This body of a keystone jack takes an RJ45 plug (11.68 × 6.6 mm) in front and clips from behind into a 14.7 × 19.3 mm opening in 1.5 mm sheet; 2,000,000 are needed a year. Measured back from its front face, a 17.8 × 14 mm circuit board rests at 16 mm, and eight contact springs, 0.48 mm wide at 1.02 mm pitch, lean at 20° with their tips at 4.9 mm and need guiding there and at 9.8 to 11.2 mm. A 12.1 mm wide, 1.1 mm thick dust door turns on 1.2 mm pivots, 1.5 mm behind the face and 9.3 mm from the plug's lever side. At the rear, a 20.4 × 16.6 mm terminal block snaps in with two 4 mm hooks that catch 13.7 mm behind the face, and two side tongues, 3 mm long and 11.4 mm wide at the root, locate it. The springs sit in a carrier in front of the board, whose two 1.4 × 1.8 mm legs reach forward to 2.2 mm behind the face and shut the door's pivots in their seats. The tails of the block's wire forks stand 0.7 mm out of the board's front side, and a 0.6 mm detent at the door's free edge holds it shut. The body must stand a 50 N pull on the plug, release from the panel by hand, and meet UL 94 V-0.

The plug's pull should end in the panel without crossing a joint, so the plug's catches, the collar and the panel latch are one moulding in V-0 polycarbonate. Two catches sheared over 1.5 × 2.4 mm each see 50 ÷ 7.2 = 7 MPa. The collar is 16.6 mm wide, so it can't pass the 14.7 mm opening.

A 1.5 mm ridge hooks one edge of the panel and a sprung latch the other. The latch is 9.5 mm long and 1 mm thick, and a pad stops its tip after 1.4 mm, before it is overbent. Slits free its root from the flange.

Each spring runs in its own 0.64 mm slots, which leave 0.08 mm a side; their mouths widen to 0.9 mm to lead the springs in. The pivot seats are cored from the rear, so they need no undercut. The board's ledge surrounds a 13.9 × 12.2 mm room for the springs' feet.

CAD program (FreeCAD, mm):

```python
"""Housing."""

from math import radians, tan
import FreeCAD as App
import Part
from FreeCAD import Vector

DRAFT, PLAY, EDGE = 0.5, 0.1, 0.3
WALL = 1.1
NOSE_X, NOSE_W, NOSE_L = 8, 14.5, 9.8  # keystone face 14.5 x 16
BODY_W, BODY_X0, BODY_X1, FLANGE_Z, SEAM = 16.6, -9.2, 11.2, 13.5, 16
RIDGE_W, RIDGE_H, RIDGE_Z, RIDGE_R, PANEL_Z = 12.2, 1.5, 6.2, 0.4, 7.9  # a keystone opening of 14.7 x 19.3 sits between PANEL_Z and the collar
LATCH_W, LATCH_T, LATCH_TIP, LATCH_BARB, NECK_W, NECK_Z = 12.6, 1, 5.6, 0.8, 10, 12
LATCH_ROOT = 15.1
LATCH_SLIT = 0.6
STOP_W = 4
STOP_H = 0.85
SLOPE_R, THROAT_R, CHEEK_R = 3, 0.5, 0.8
TONGUE_MID, TONGUE_TOP, TONGUE_END, TONGUE_L = 1, 11.4, 10.4, 3
ROOM_X, ROOM_W, ROOM_Z, TAIL_ROOM, TAIL_ROOM_W, CORING_W, CORING_Y = 6.95, 12.2, 11.2, 1.1, 13, 1.7, 5.2
DOOR_SEAT, PORT_W, PORT_H, PORT_ROOF, PORT_DEPTH = 1.2, 11.9, 6.8, -3.8, 9.8
KEY_W, LEVER_W, KEY_STEP, CATCH_T = 6.3, 4.06, 1.5, 2.4
PITCH, COMB_SLOT, COMB_MOUTH, COMB_LEAD, COMB_X, COMB_Z = 1.02, 0.64, 0.9, 0.3, -5.5, 4.5
BAY_X, BAY_W, BAY_Z = -3.1, 10, 5.3
PORT_FLOOR, CATCH_Z = PORT_ROOF + PORT_H, DOOR_SEAT + CATCH_T
PINS = [(3.5 - k) * PITCH for k in range(8)]
HINGE_X = -6.3
HINGE_Z = 1.5
BARREL_W = 10.6
WINDOW_W = 10.8
WINDOW_H = 3.5
WINDOW_X = -4.8
MOUTH_Z = 1.35
PIVOT_D = 1.2
PIVOT_L = 0.9
DOOR_W = 12.1
DOOR_X1 = 6.2
NAIL_W = 5
NAIL_D = 1.8
DETENT_W = 0.7
DETENT_H = 0.6
DETENT_Y = 5.1
RIM = 0.5
ROW_MID = 1.4
ROW_X = 6.4
HOOK_X = -0.2
HOOK_W = 4
HOOK_BARB = 0.45
HOOK_Z = -2.3
HOOK_LEAD = 1.3
RECESS_END, LINTEL_Z = SEAM - TONGUE_L - PLAY, SEAM + HOOK_Z  # heights of the housing's windows for the hooks
SPRING_SLOPE = 20
REST_X = -2.2
LEG_T = 1.4
LEG_W = 1.8
LEG_Y = 5.43
FORK_T = 0.5
FORK_ROWS = (ROW_MID + ROW_X, ROW_MID - ROW_X)


def lean(height):
    return height * tan(radians(DRAFT))


def drafted(x0, x1, width, z0, z1, ys=(0,)):
    """Blocks or pockets that have their size at z0 and narrow toward z1 by the draft."""
    height = abs(z1 - z0)
    inset = lean(height)
    turn = App.Rotation(Vector(1, 0, 0), 90 if z1 > z0 else -90)
    blocks = []
    for y in ys:
        block = Part.makeWedge(x0, 0, -width / 2, -width / 2 + inset, x0 + inset,
                               x1, height, width / 2, width / 2 - inset, x1 - inset)
        block.Placement = App.Placement(Vector(0, y, z0), turn)
        blocks.append(block)
    return Part.makeCompound(blocks)


def prism(corners, direction):
    return Part.Face(Part.makePolygon(corners + corners[:1])).extrude(direction)


def across(points, width, ys=(0,)):
    """An outline in x and z, extruded to a width about each y."""
    return Part.makeCompound([
        prism([Vector(x, y - width / 2, z) for x, z in points], Vector(0, width, 0))
        for y in ys
    ])


def along(points, length, x=0):
    """An outline in y and z, extruded to a length about x."""
    return prism([Vector(x - length / 2, y, z) for y, z in points], Vector(length, 0, 0))


def rect(u0, u1, z0, z1):
    return [(u0, z0), (u1, z0), (u1, z1), (u0, z1)]


def even(half, about=0):
    """A symmetric outline from its right half."""
    return [(about + u, z) for u, z in half] + [(about - u, z) for u, z in half[::-1]]


def edge_at(shape, x, z):
    """The edge whose middle is at x and z in the plane of symmetry."""
    return min(shape.Edges, key=lambda e: (e.CenterOfMass - Vector(x, 0, z)).Length)


def side_edges(shape, top):
    """The edges around both sides, without those at the top."""
    return [e for e in shape.Edges if abs(e.CenterOfMass.y) > PLAY and e.CenterOfMass.z < top - PLAY]


def latch_back(z):
    return BODY_X1 - LATCH_T + lean(LATCH_ROOT - z)


def spring_face(z):
    """x of the face of a spring's arm that the plug's blade wipes."""
    return REST_X + (z - PORT_DEPTH) * tan(radians(SPRING_SLOPE))


def plug_room():
    """The socket, which has its standard size half way in."""
    more = lean(PORT_DEPTH / 2)
    return drafted(PORT_ROOF - more, PORT_FLOOR + more, PORT_W + 2 * more, 0, PORT_DEPTH)


def door_pockets():
    """What holds the door opens to the rear: a channel down to each pivot's seat, and the detent's pocket."""
    channels = drafted(HINGE_X - LEG_T / 2 - PLAY, HINGE_X + LEG_T / 2 + PLAY, LEG_W + 2 * PLAY, SEAM, HINGE_Z - (PIVOT_D + PLAY) / 2, (LEG_Y, -LEG_Y))
    detent = drafted(DOOR_X1 - 2 * DETENT_H - PLAY, DOOR_X1 + DETENT_H + PLAY, DETENT_W + 6 * PLAY, CATCH_Z, RIM, (DETENT_Y,))
    return channels.fuse(detent)


# Collar with its flange
collar = across([(-NOSE_X, NOSE_L), (NOSE_X + lean(NOSE_L), NOSE_L), (NOSE_X + lean(FLANGE_Z), FLANGE_Z), (BODY_X1, FLANGE_Z),
                 (BODY_X1, SEAM), (BODY_X0, SEAM), (-NOSE_X, FLANGE_Z)], BODY_W)
collar = collar.makeFillet(SLOPE_R, [edge_at(collar, -NOSE_X, FLANGE_Z)])
collar = collar.makeFillet(THROAT_R, [edge_at(collar, NOSE_X + lean(FLANGE_Z), FLANGE_Z)])
collar = collar.makeFillet(EDGE, side_edges(collar, SEAM))

# Nose and fixed ridge
nose = across([(-NOSE_X, 0), (NOSE_X, 0), (NOSE_X + lean(NOSE_L), NOSE_L), (-NOSE_X, NOSE_L)], NOSE_W)
nose = nose.makeFillet(CHEEK_R, [edge_at(nose, -NOSE_X, 0)])
nose = nose.makeFillet(EDGE, side_edges(nose, NOSE_L))
tip = -NOSE_X - RIDGE_H
ridge = across([(-NOSE_X, RIDGE_Z), (-NOSE_X, PANEL_Z), (tip, PANEL_Z), (tip, RIDGE_Z + RIDGE_H / 2)], RIDGE_W)
ridge = ridge.makeFillet(RIDGE_R, [edge_at(ridge, tip, PANEL_Z), edge_at(ridge, tip, RIDGE_Z + RIDGE_H / 2)])
housing = collar.fuse(nose).removeSplitter().fuse(ridge)

# Panel latch, and its stop
slit_x = latch_back(LATCH_ROOT) - LATCH_SLIT
neck = across([(latch_back(NECK_Z), NECK_Z), (BODY_X1, NECK_Z), (BODY_X1, SEAM), (slit_x, SEAM),
               (slit_x, LATCH_ROOT), (latch_back(LATCH_ROOT), LATCH_ROOT)], NECK_W)
neck = neck.makeFillet(EDGE, [edge_at(neck, latch_back(LATCH_ROOT), LATCH_ROOT)])
barb = across([(latch_back(NECK_Z), NECK_Z), (latch_back(LATCH_TIP), LATCH_TIP), (BODY_X1 - WALL / 2, LATCH_TIP), (BODY_X1 + LATCH_BARB, PANEL_Z - EDGE),
               (BODY_X1 + LATCH_BARB, PANEL_Z), (BODY_X1, PANEL_Z), (BODY_X1, NECK_Z)], LATCH_W)
housing = housing.fuse(drafted(NOSE_X - PLAY, NOSE_X + STOP_H + lean(FLANGE_Z), STOP_W, FLANGE_Z, LATCH_TIP - WALL / 2))
housing = housing.cut(across(rect(slit_x, BODY_X1, FLANGE_Z, SEAM), NECK_W + 2 * LATCH_SLIT))
housing = housing.fuse(neck).fuse(barb).removeSplitter()

# Recesses for the block's tongues, and behind them the windows for its hooks, with a lead-in
housing = housing.cut(across(even([(TONGUE_END / 2 + PLAY, RECESS_END), (TONGUE_TOP / 2 + PLAY, SEAM)], TONGUE_MID), 2 * WALL + PLAY, (BODY_W / 2, -BODY_W / 2)))
housing = housing.cut(across(even([(HOOK_W / 2 + 2 * PLAY, RECESS_END), (HOOK_W / 2 + 2 * PLAY, LINTEL_Z)], HOOK_X), BODY_W))
housing = housing.cut(along(even([(ROOM_W / 2 - PLAY, SEAM - HOOK_LEAD), (ROOM_W / 2 + HOOK_BARB - PLAY, SEAM)]), HOOK_W + 4 * PLAY, HOOK_X))

# Room under the board, relief for the forks' tails, coring beside the key slot
housing = housing.cut(drafted(-ROOM_X, ROOM_X, ROOM_W, SEAM, ROOM_Z))
for x in FORK_ROWS:
    housing = housing.cut(drafted(x - 2 * FORK_T, x + FORK_T, TAIL_ROOM_W, SEAM, SEAM - TAIL_ROOM))
room_x = ROOM_X - lean(SEAM - ROOM_Z)
housing = housing.cut(drafted(PORT_FLOOR + WALL + PLAY, room_x, CORING_W, ROOM_Z, DOOR_SEAT + WALL, (CORING_Y, -CORING_Y)))

# Socket: the plug's body, the slots for its latch, and behind the two catches the channel for its nose
housing = housing.cut(plug_room())
housing = housing.cut(across(rect(0, PORT_FLOOR + KEY_STEP, DOOR_SEAT, CATCH_Z), KEY_W))
housing = housing.cut(across(rect(0, PORT_FLOOR + 2 * KEY_STEP, DOOR_SEAT, CATCH_Z), LEVER_W))
housing = housing.cut(drafted(PORT_FLOOR - PORT_H / 2, room_x, KEY_W + 2 * lean(ROOM_Z - CATCH_Z), ROOM_Z, CATCH_Z))

# Bay for the springs, with a comb in its floor for their tips and one in the back wall on which their arms rest; pointed teeth lead them in
housing = housing.cut(drafted(-room_x, BAY_X, BAY_W, ROOM_Z, BAY_Z))
housing = housing.cut(across(rect(COMB_X, BAY_X, COMB_Z, BAY_Z), COMB_SLOT, PINS))
housing = housing.cut(across([(spring_face(PORT_DEPTH), PORT_DEPTH), (PORT_ROOF, PORT_DEPTH), (PORT_ROOF, ROOM_Z), (spring_face(ROOM_Z), ROOM_Z)], COMB_SLOT, PINS))
for x0, x1, top in ((COMB_X, BAY_X, BAY_Z), (PORT_ROOF, spring_face(ROOM_Z), ROOM_Z)):
    for y in PINS:
        housing = housing.cut(along(even([(COMB_SLOT / 2, top - COMB_LEAD), (COMB_MOUTH / 2, top)], y), x1 - x0, (x0 + x1) / 2))

# Door recess with a nail notch that reaches behind the door, hinge window, and a slot in each cheek that leads to the pivot's seat
housing = housing.cut(across(rect(WINDOW_X - PLAY, DOOR_X1 + 2 * PLAY, 0, DOOR_SEAT), DOOR_W + 2 * PLAY))
housing = housing.cut(across([(PORT_FLOOR + KEY_STEP + WALL, 0), (DOOR_X1 + WALL, 0), (DOOR_X1 + WALL / 2, NAIL_D), (PORT_FLOOR + KEY_STEP + WALL, NAIL_D)], NAIL_W))
housing = housing.cut(drafted(-NOSE_X - WALL, WINDOW_X, WINDOW_W, 0, WINDOW_H))
housing = housing.cut(across(rect(-NOSE_X, HINGE_X, MOUTH_Z, MOUTH_Z + PIVOT_D + PLAY), BARREL_W + 2 * PIVOT_L + 2 * PLAY))
housing = housing.cut(door_pockets())

result = housing.removeSplitter()
Part.show(result)
```
